The forearm of a welding robot carries the wrist and its two motors. Origin: where the roll axis x (rearwards) crosses the wrist's tilt axis y. z is up.
- Root: a flange at x = 426 with a 64 mm spigot 6 mm high and four M8 threads on a 100 mm square.
- Tilt reducer: 70 mm body, 20 mm deep; 116 mm flange seated at y = -70, eight M4 threads on 106 mm, 30° apart but for two gaps of 90°.
- Motors 40 mm square, 115 mm long, at z = 92, x = 292 and 368, on plates at y = -82 and -92. They slide 6 mm forward and 2 back. Belts run at y = -101.5 and -111.5. The plugs are fitted afterwards.
- A 26 mm torch cable runs forward from the root, up to 45 mm above the x axis, and must be reachable from the +y side. The motors' four leads come through the root beside it and enter the arm through an M25 × 1.5 gland.
- From y = -62 to 70, keep 200 mm round the tilt axis free.
- Load: 10 kg of wrist and tool at 3 g, centred up to 150 mm beyond the tilt axis.
- Cells with spatter. 1,500 a year; no metal moulds.

The cable must stay reachable, so ahead of the motors all structure goes to one side: a beam between y = -70 and -125, with the cable lying open beside it. It is sand cast in A356 with cores for the belt and motor rooms, then machined at its seats.

The beam is a trough with a 9 mm floor and 12 mm rims, open towards -y. Both belts are laid in from there, and a cover on seven M4 screws closes it. Strength is no issue. 294 N at 0.45 m is 132 N m, which puts about 1.3 kN into the lower rim, or 3.4 MPa where its wall is 9 × 43 mm. The load also hangs about 100 mm beside the beam. That twists the open trough with 29 N m, or about 4.4 MPa in its 12 mm rims, which A356 bears as easily.

At the root the beam widens into an 18 mm flange and a roof over the motors. Two milled ledges, 10 mm apart in depth, carry the motor plates and keep the belts clear of each other. A 122 × 64 mm opening in the roof lets a hand reach the plugs. The moving cable passes only 1.5 mm under the roof, where a sharp front edge can chafe it. The roof's lower front edge therefore has a 7 mm radius, which runs on round the corner to the rib on the +y side. The reducer's screws go in from the belt side, two through the floor and six through a flange round the beam's tip.

CAD program (FreeCAD, mm):

```python
"""Forearm. J3 is the elbow's axis, J4 the roll axis x, J5 the wrist's tilt axis y and J6 the tool's own axis; the wrist point is the origin."""

import math
import FreeCAD as App
import Part
from FreeCAD import Vector

FOREARM = 676  # along J4, from J3 to the wrist point
DRAFT = 1.2  # degrees, on sand castings
STOCK = 2.5  # left on cast faces that are machined
LEAD_IN = 0.5  # chamfer of every seat and spigot
PITCH = {3: 0.5, 4: 0.7, 5: 0.8, 6: 1, 8: 1.25, 10: 1.5, 12: 1.75, 16: 2}
CLEAR = {3: 3.4, 4: 4.5, 5: 5.5, 6: 6.6, 8: 9, 10: 11, 12: 13.5, 16: 18}
SINK = {3: 6.5, 4: 8, 5: 10, 6: 11, 8: 15, 10: 17.5, 12: 20, 16: 28}
TOOLING_HOLE = 6.6  # the castings are screwed to the machine's table through these; afterwards they drain or get a stopper
MASTER_HOLE = (4, 5)  # one on each side of a joint; a gauge with two pins goes into both only in the pose drawn, where the encoder is zeroed
GLAND_THREAD = 25
UP = (0, 0, 1)
NEAR = (0, -1, 0)
FAR = (0, 1, 0)
FRONT = (-1, 0, 0)
REAR = (1, 0, 0)

J4_OUT = 19
J5_OUTSIDE = 116
J5_BODY = 70
J5_PCD = 106
J5_DEPTH = 20
BELT_PITCH = 3
# HTD 3M stage: teeth on the driven pulley, on the motor's pulley and on the belt.
J5_BELT = (36, 28, 236)
J6_BELT = (60, 16, 291)


def frame(at, way):
    z = Vector(*way)
    x = Vector(0, 1, 0) if abs(way[0]) == 1 else Vector(1, 0, 0)
    return App.Placement(Vector(*at), App.Rotation(x, z.cross(x), z, "ZXY"))


def polar(radius, angle):
    return radius * math.cos(math.radians(angle)), radius * math.sin(math.radians(angle))


def ring(at, way, pcd, angles):
    """Places on a bolt circle, at the given angles."""
    return [frame(at, way) * App.Placement(Vector(*polar(pcd / 2, a), 0), App.Rotation()) for a in angles]


def spots(way, level, points):
    """Places on a face: the points give the two other coordinates, in the order x, y, z."""
    axis = [abs(v) for v in way].index(1)
    return [frame((*p[:axis], level, *p[axis:]), way) for p in points]


def corners(x, y, centre=(0, 0)):
    return [(centre[0] + a * x, centre[1] + b * y) for a, b in ((-1, -1), (1, -1), (1, 1), (-1, 1))]


def tapped(places, d, depth, through=False, pitch=0):
    return holes(places, d, depth, pitch or PITCH[d], through)


def clear(places, screw, depth, sunk=0):
    return holes(places, CLEAR[screw], depth, sink=(SINK[screw], sunk) if sunk else ())


def master(at, way):
    place = App.Placement(Vector(*at), App.Rotation(Vector(0, 0, 1), Vector(*way)))
    return holes([place], *MASTER_HOLE, through=False)


def outline(*points, inset=0):
    """A polygon, its sides moved in by the inset; a third number rounds that corner."""
    if sum(a[0] * b[1] - a[1] * b[0] for a, b in zip(points, points[1:] + points[:1])) < 0:
        points = points[::-1]
    stops = []
    for before, (x, y, *radius), after in zip(points[-1:] + points[:-1], points, points[1:] + points[:1]):
        here = Vector(x, y, 0)
        come = (here - Vector(before[0], before[1], 0)).normalize()
        go = (Vector(after[0], after[1], 0) - here).normalize()
        left = Vector(-come.y, come.x, 0)
        bend = come.cross(go).z
        spread = 1 + come.dot(go)
        here = here + (left + Vector(-go.y, go.x, 0)) * (inset / spread)
        if radius:
            turn = 1 if bend > 0 else -1
            r = radius[0] - turn * inset
            reach = r * abs(bend) / spread
            start = here - come * reach
            middle = start + left * (turn * r) + (come - go).normalize() * r
            stops.append((start, middle, here + go * reach))
        else:
            stops.append((here,))
    edges = []
    for last, stop in zip(stops[-1:] + stops[:-1], stops):
        edges.append(Part.LineSegment(last[-1], stop[0]).toShape())
        if len(stop) > 1:
            edges.append(Part.Arc(*stop).toShape())
    return Part.Wire(edges)


def oblong(x0, x1, y0, y1, radius=0):
    return outline(*[(x, y, radius) if radius else (x, y) for x, y in ((x0, y0), (x1, y0), (x1, y1), (x0, y1))])


def disc(d):
    return Part.Wire([Part.makeCircle(d / 2)])


def prism(shape, axis, start, end):
    """A shape drawn in the two other coordinates, run along "x", "y" or "z"."""
    low, high = min(start, end), max(start, end)
    place = {"x": frame((low, 0, 0), REAR), "y": frame((0, high, 0), NEAR), "z": frame((0, 0, low), UP)}[axis]
    return Part.Face(shape).extrude(Vector(0, 0, high - low)).transformed(place.toMatrix())


def lathe(*profile):
    """A body of revolution about z from (diameter, z)."""
    points = [Vector(d / 2, 0, z) for d, z in profile]
    return Part.Face(Part.makePolygon(points + points[:1])).revolve(Vector(0, 0, 0), Vector(0, 0, 1), 360)


def slab(points, parting, face, edge=0):
    """Part of a casting that is pulled along y: a side outline, drafted from the parting out to a face with a rounded rim."""
    lean = abs(face - parting) * math.tan(math.radians(DRAFT))
    wires = [outline(*points, inset=inset).transformed(frame((0, y, 0), NEAR).toMatrix()) for y, inset in ((parting, 0), (face, lean))]
    solid = Part.makeLoft(wires, True, True)
    if edge:
        solid = solid.makeFillet(edge, [e for e in solid.Edges if all(abs(v.Y - face) < 0.01 for v in e.Vertexes)])
    return solid


def tap_drill(d, depth, pitch):
    """Diameter and full depth of the drill under a blind thread."""
    return round(d - pitch + 0.01, 1), depth + 2 * pitch


def holes(places, d, depth, pitch=0, through=True, sink=()):
    """Holes down from their places. pitch: tapped, depth being the thread's; sink: (diameter, height) of a counterbore that stands on the place."""
    profile = [(0, sink[1]), (sink[0], sink[1]), (sink[0], 0), (d, 0)] if sink else [(0, 1), (d, 1)]
    if through:
        profile += [(d, -depth - 0.5), (0, -depth - 0.5)]
    elif pitch:
        drill, deep = tap_drill(d, depth, pitch)
        profile += [(d, -depth), (drill, -depth), (drill, -deep), (0, -deep - 0.3 * drill)]
    else:
        profile += [(d, -depth), (0, -depth - 0.3 * d)]
    hole = lathe(*profile)
    return [hole.transformed(place.toMatrix()) for place in places]


def seat(place, d, depth, lead_in=0, above=6):
    """A bore down from its place; one that fits has a lead-in."""
    wide = d + 2 * lead_in
    profile = [(0, above), (wide, above)]
    if lead_in:
        profile += [(wide, 0), (d, -lead_in)]
    return [lathe(*profile, (d, -depth), (0, -depth)).transformed(place.toMatrix())]


def flat(place, shape, above=6):
    """A face milled at its place, inside an outline."""
    return [prism(shape, "z", 0, above).transformed(place.toMatrix())]


def pitch_radius(teeth):
    return teeth * BELT_PITCH / (2 * math.pi)


def centres(belt):
    """Distance between the pulleys at which an endless belt is tight."""
    driven, driver, teeth = belt
    r1, r2, distance = pitch_radius(driven), pitch_radius(driver), teeth * BELT_PITCH / 2
    for _ in range(20):
        lean = math.asin((r1 - r2) / distance)
        distance = (teeth * BELT_PITCH - r1 * (math.pi + 2 * lean) - r2 * (math.pi - 2 * lean)) / (2 * math.cos(lean))
    return distance


PLATE_SLOT_Y = 29
BELT_SLACK = 6
J4_SEAT_X = -219
J4_OUT_X = FOREARM + J4_SEAT_X - J4_OUT  # the J4 reducer's output face, from the wrist point
ROOT_T = 18
ROOT_HALF = 66
ROOT_SCREW = 50
ROOT_BORE = 64
ADAPTER_T = 12
MOUTH, MOUTH_BORE = ((114, 0), (70, 22)), 56  # the collar through which the torch cable leaves J4
ROOT_X = J4_OUT_X - ADAPTER_T
BEAM_INNER, BEAM_FLOOR, BEAM_OUTER, BEAM_RIM, TIP_D = -70, -79, -125, 12, 97
BEAM = (polar(TIP_D / 2, 108.35), (262, 138, 30), (ROOT_X + STOCK, 141, 16), (ROOT_X + STOCK, 36, 16), (345, 32, 60), (300, 24, 60), polar(TIP_D / 2, -76.15))
BEAM_POINTS = [(-40, -11), (94, 75), (239, 123), (418, 132), (418, 44), (281, 26), (132, -11)]
ROOF_UNDER, ROOF = 58, ((226, BEAM_INNER), (256, ROOT_HALF, 12), (ROOT_X + 10, ROOT_HALF), (ROOT_X + 10, BEAM_INNER))  # over the motors, in plan
LUMP, LUMP_Y = ((288, 40), (326, -26, 16), (ROOT_X + STOCK, -26, 14), (ROOT_X + STOCK, 60), (300, 60)), -113  # the harness turns up in here
LUMP_ROOM = ((292, 51), (331, -17, 8), (ROOT_X - 12, -17, 8), (ROOT_X - 12, 56, 8), (292, 56))  # follows its slanted front, for an even wall
MOTOR_Z = 92
J5_LEDGE_Y = -82
J6_LEDGE_Y = -92
J5_MOTOR_X, J6_MOTOR_X = [math.sqrt(centres(belt) ** 2 - MOTOR_Z ** 2) for belt in (J5_BELT, J6_BELT)]
LEDGES = [(J5_MOTOR_X, J5_LEDGE_Y), (J6_MOTOR_X, J6_LEDGE_Y)]
BEAM_ANGLE = 16
J5_ANGLES = [BEAM_ANGLE + side * a for a in (15, 105, 135, 165) for side in (1, -1)]
WRIST_GLAND_AT = (352, 4)
ROOF_HATCH, ROOF_HATCH_RIM, ROOF_HATCH_Z = (280, 402, -28, 36), 12, 134  # over the plugs of the J5 and J6 motors, its cover sunk in a cast recess of the roof
ROOF_HATCH_POINTS = [(x, y) for x in (276, 341, 406) for y in (-34, 42)]
ROOT_HOLES = clear(spots(REAR, ROOT_X, corners(ROOT_SCREW, ROOT_SCREW)), 8, ROOT_T)
J5_CASE_HOLES = clear(ring((0, BEAM_FLOOR + 1, 0), NEAR, J5_PCD, J5_ANGLES), 4, 11, sunk=24)
BEAM_HOLES = tapped(spots(NEAR, BEAM_OUTER, BEAM_POINTS), 4, 10)
LEDGE_HOLES = tapped([frame((x, y, MOTOR_Z + z), NEAR) for x, y in LEDGES for z in (-PLATE_SLOT_Y, PLATE_SLOT_Y)], 5, 10)
WRIST_GLAND = tapped(spots(FAR, BEAM_INNER, [WRIST_GLAND_AT]), GLAND_THREAD, BEAM_INNER - BEAM_FLOOR, True, 1.5)
J5_MASTER_WAY = (polar(1, BEAM_ANGLE + 150)[0], 0, polar(1, BEAM_ANGLE + 150)[1])  # between two of the reducer's screws
FOREARM_MASTERS = master((ROOT_X - ROOT_T / 2, ROOT_HALF, 0), FAR), master(Vector(*J5_MASTER_WAY) * (J5_OUTSIDE / 2 - 0.1) + Vector(0, BEAM_INNER - 4.5, 0), J5_MASTER_WAY)
ROOF_HATCH_HOLES = tapped(spots(UP, ROOF_HATCH_Z, ROOF_HATCH_POINTS), 4, ROOF_HATCH_Z - MOTOR_Z - 36, through=True)
BEAM_DRAINS = holes(spots(FAR, BEAM_INNER, [(110, 28), (225, 38), (300, 46)]), TOOLING_HOLE, BEAM_INNER - BEAM_FLOOR)


def roof_hatch(rim):
    """The opening over the wrist motors' plugs, grown by a rim."""
    x0, x1, y0, y1 = ROOF_HATCH
    return oblong(x0 - rim, x1 + rim, y0 - rim, y1 + rim, 6 + rim / 4)


FOREARM_CUTS = [
    flat(frame((0, BEAM_OUTER, 0), NEAR), oblong(-70, 450, -70, 165, 11)),
    *[flat(frame((x, y, MOTOR_Z), NEAR), oblong(-22 - BELT_SLACK, 26, -35, 35, 6.5), 50) for x, y in LEDGES],
    seat(frame((0, BEAM_INNER, 0), FAR), J5_OUTSIDE + 6, 0.01),
    seat(frame((0, BEAM_INNER, 0), FAR), J5_BODY, J5_DEPTH + 1, LEAD_IN),
    flat(frame((ROOT_X, 0, 0), REAR), oblong(-145, 85, -85, 160, 11)),
    seat(frame((ROOT_X, 0, 0), REAR), ROOT_BORE, 12, LEAD_IN),
    ROOT_HOLES, J5_CASE_HOLES, BEAM_HOLES, LEDGE_HOLES, ROOF_HATCH_HOLES, WRIST_GLAND, BEAM_DRAINS, *FOREARM_MASTERS,
]


def beam_outline():
    """The beam's corners: its long sides run on to where they meet, and that corner is rounded to the tip."""
    (x0, y0), (x1, y1), (x2, y2), (x3, y3) = [p[:2] for p in (BEAM[0], BEAM[1], BEAM[-1], BEAM[-2])]
    ux, uy, vx, vy = x1 - x0, y1 - y0, x3 - x2, y3 - y2
    run = ((x2 - x0) * vy - (y2 - y0) * vx) / (ux * vy - uy * vx)
    return ((x0 + run * ux, y0 + run * uy, TIP_D / 2), *BEAM[1:-1])


def forearm_skin():
    side, split, edge = ((150, ROOF_UNDER), (150, 101), *BEAM[1:3], (ROOT_X + STOCK, ROOF_UNDER)), ROOF_UNDER + 11, 7
    # the roof's lowest part; the moving cable passes 1.5 under it, so its front edge is rounded too
    sill = slab(side, BEAM_INNER, ROOT_HALF).common(prism(outline(*ROOF), "z", 0, split)).removeSplitter().Solids[0]
    under = min(sill.Faces, key=lambda f: f.CenterOfMass.z)
    sill = sill.makeFillet(edge, [min(under.Edges, key=lambda e: e.CenterOfMass.x)])  # runs on round the corner and along the far side, where the rib to the root covers it from x = 272
    roof = slab(side, BEAM_INNER, ROOT_HALF, edge).common(prism(outline(*ROOF), "z", split, 160))
    roof = roof.fuse(sill).removeSplitter()
    arm = slab(beam_outline(), BEAM_INNER, BEAM_OUTER - STOCK)
    boss = lathe((0, -STOCK), (J5_OUTSIDE - 0.2, -STOCK), (J5_OUTSIDE, 0), (J5_OUTSIDE - 0.5, 9), (TIP_D + 7, 9), (TIP_D - 4, 42), (0, 42))
    root = outline((BEAM_INNER - 22, 0), (BEAM_INNER - 20, -40, 20), (BEAM_INNER, -ROOT_HALF - 1, 14), (ROOT_HALF, 2 - ROOT_HALF, 14), (ROOT_HALF, ROOF_UNDER + 12), (BEAM_INNER, ROOF_UNDER + 12))
    mouth = lathe((0, 0), *MOUTH, (0, MOUTH[1][1]))
    for body in (
        boss.transformed(frame((0, BEAM_INNER, 0), NEAR).toMatrix()),
        slab(LUMP, BEAM_INNER, LUMP_Y, 10),
        roof,
        prism(root, "x", ROOT_X - ROOT_T, ROOT_X + STOCK),
        mouth.transformed(frame((ROOT_X - ROOT_T, 0, 0), FRONT).toMatrix()),
        prism(outline((272, ROOF_UNDER + 10), (272, ROOF_UNDER), (ROOT_X - ROOT_T + 1, 22), (ROOT_X - ROOT_T + 1, ROOF_UNDER + 10)), "y", ROOT_HALF - 8, ROOT_HALF),
        prism(outline((345, -20), (ROOT_X - ROOT_T + 1, -58), (ROOT_X - ROOT_T + 1, -20)), "y", BEAM_INNER - 10, BEAM_INNER),
    ):
        arm = arm.fuse(body).removeSplitter()
    return arm


def forearm_room():
    """The core: belt room, motor room, and the harness's way between them."""
    room = prism(outline((238, BEAM_INNER + 9, 3), (264, ROOT_HALF - 9, 3), (280, ROOT_HALF - 9), (280, BEAM_INNER + 9)), "z", MOTOR_Z - 22.5, 140)
    room = room.common(prism(outline((170, ROOF_UNDER), (170, 97), (262, 126), (290, 126), (290, ROOF_UNDER)), "y", BEAM_INNER, ROOT_HALF))
    room = room.fuse(prism(outline(*beam_outline(), inset=BEAM_RIM), "y", BEAM_OUTER - 25, BEAM_FLOOR))
    room = room.fuse(prism(outline(*LUMP_ROOM), "y", LUMP_Y + 8, BEAM_FLOOR)).removeSplitter()
    room = room.cut(prism(disc(J5_BODY + 18), "y", BEAM_INNER - J5_DEPTH, BEAM_INNER))
    for x, y in LEDGES:
        room = room.cut(prism(oblong(x - 22, x + 22, MOTOR_Z - 36, MOTOR_Z + 45), "y", y - STOCK, BEAM_INNER))
    for body in (
        prism(oblong(J5_MOTOR_X - 21 - BELT_SLACK, ROOT_X - 12, MOTOR_Z - 22.5, MOTOR_Z + 23, 3), "y", BEAM_OUTER, BEAM_INNER + 8),
        prism(oblong(J5_MOTOR_X - 21 - BELT_SLACK, ROOT_X - 12, MOTOR_Z - 22.5, MOTOR_Z + 36, 3), "y", BEAM_INNER + 6, ROOT_HALF - 9),
        *[prism(roof_hatch(rim), "z", floor, ROOF_HATCH_Z + 20) for rim, floor in ((0, MOTOR_Z), (ROOF_HATCH_RIM, ROOF_HATCH_Z))],
        prism(disc(J5_BODY - 6), "y", BEAM_OUTER, BEAM_INNER + 20),
    ):
        room = room.fuse(body).removeSplitter()
    return room


def forearm_casting():
    arm = forearm_skin().cut(forearm_room())
    return arm.cut(prism(disc(MOUTH_BORE), "x", ROOT_X - ROOT_T - MOUTH[1][1], ROOT_X + STOCK)).removeSplitter()


arm = forearm_casting()
for cut in FOREARM_CUTS:
    arm = arm.cut(cut)

result = arm.removeSplitter()
Part.show(result)
```
